In the foot of a robot, a cable hose 33 mm thick lies in a ring-shaped cast trough and rolls to and fro as the robot turns ±167°. This part is the track for its lower run, centred at radius 115 from the robot's axis. The trough's floor lies between radii 82 and 155, with fillets of 8 and 6 mm at those edges, and has four M6 threads at radius 140, 90° apart, one of which also holds the hose's end clip. A cast pillar stands on the floor, centred 22° from one of the threads, its flat inner face 40 mm wide and 135 mm from the axis; four 9 mm drain holes lie at radius 145, well away from the threads. A thin upright band, 132 mm inside radius, stands on the part. Some damp and grease get in. Yearly need: 300.

A hose that rolls over a rough casting would wear through. I put a smooth sheet under it, in stainless 304, because any coating would rub off in this place. It is laser cut from 1.21 mm sheet and lies flat on the casting, so it needs no stiffness of its own.

The ring runs from radius 98 to 133.2. The hose covers 98.5 to 131.5, and the outer edge gives the band something to stand on and be welded to. The inner edge stays 8 mm clear of the column's fillet. The outer edge passes the pillar with 1.8 mm to spare and leaves the drain holes open, which a plain ring out to the screws wouldn't.

Four ears reach out to the screws, beyond the band, so no screw head lies in the hose's way. They end at radius 148, just short of where the outer fillet starts at 149, so the sheet isn't lifted off the floor.

The model, in OpenSCAD:

```openscad
// Guide floor. The lower run rolls onto it.

$fn = 96;

CLEAR_6 = 6.6;
LOOP_CLIP = [140, 172];             // radius and angle of its fixed end
GUIDE_R = 132;
GUIDE_IN = 98;
GUIDE_T = 1.21;
GUIDE_FEET = 4;                     // the first one's screw is the clip's

module polar_locations(r, count, start = 0) {
    for (k = [0 : count - 1])
        rotate(start + k * 360 / count)
            translate([r, 0])
                children();
}

module stadium(x0, x1, r) {
    hull()
        for (x = [x0, x1])
            translate([x, 0])
                circle(r);
}

module guide_floor_outline() {
    difference() {
        union() {
            circle(GUIDE_R + GUIDE_T, $fn = 360);
            polar_locations(LOOP_CLIP[0], GUIDE_FEET, LOOP_CLIP[1])
                stadium(-20, 0, 8);
        }
        polar_locations(LOOP_CLIP[0], GUIDE_FEET, LOOP_CLIP[1])
            circle(d = CLEAR_6);
        circle(GUIDE_IN, $fn = 360);
    }
}

linear_extrude(GUIDE_T)
    guide_floor_outline();
```
